An encoder's code disc, 20 mm across, 0.2 thick and with a 4 mm bore, has to be carried on a 2 mm motor shaft that turns at about 6,290 rpm in a robot. Taking the outer face of the shaft's pinion as datum, the disc's inner face must lie at 3.8, in the middle of a sensor's slot; a fixed cover starts at 5.4 and the sensor's body comes within 7 mm of the axis. The disc must come off the shaft and go back at the same place whenever the motor is changed, and 150 are made a year.

The disc must run true and return to its place without a gauge. The hub's body is therefore exactly 3.8 long: pushed against the pinion, it puts the disc in the slot.

6061 aluminium keeps the mass on the motor shaft low. Bore, seat and spigot are turned in one chucking, so the disc is square to the shaft and centred on it.

The spigot is 3.96 across for the disc's 4 mm bore, which leaves a film of room for adhesive. It is 1 long and ends at 4.8, 0.6 short of the cover. The shoulder gives a bonding ring 2 mm wide.

A body 8 across leaves 3 mm of wall for an M2 set screw of the same length, which ends flush, and 3 mm to the sensor. One loosened screw frees the shaft. A 0.3 lead-in at the rear of the bore helps the hub on to it.

CAD program (FreeCAD, mm):

```python
"""Disc hub. Origin on the face that the code disc is bonded to."""

import FreeCAD as App
import Part
from FreeCAD import Vector

BOND_GAP = 0.02  # room for retaining compound
EDGE = 0.3  # lead-in on turned pieces
SHAFT_D = 2
DISC_HUB_D, DISC_HUB_L, DISC_SPIGOT, DISC_SPIGOT_L = 8, 3.8, 4, 1


def turned(outline):
    """A solid of revolution about z from (radius, z) corners."""
    points = [Vector(r, 0, z) for r, z in outline]
    face = Part.Face(Part.makePolygon(points + points[:1]))
    return face.revolve(Vector(0, 0, 0), Vector(0, 0, 1), 360)


def set_screw_hole(d, z, reach):
    """A tapped hole from the axis toward +y."""
    return Part.makeCylinder(d / 2, reach, Vector(0, 0, z), Vector(0, 1, 0))


bore, body, spigot = SHAFT_D / 2, DISC_HUB_D / 2, (DISC_SPIGOT - 2 * BOND_GAP) / 2
hub = turned([(bore + EDGE, -DISC_HUB_L), (body - EDGE, -DISC_HUB_L), (body, EDGE - DISC_HUB_L), (body, 0), (spigot, 0),
              (spigot, DISC_SPIGOT_L - EDGE), (spigot - EDGE, DISC_SPIGOT_L), (bore, DISC_SPIGOT_L), (bore, EDGE - DISC_HUB_L)])
hub = hub.cut(set_screw_hole(2, -DISC_HUB_L / 2, DISC_HUB_D))

result = hub
Part.show(result)
```
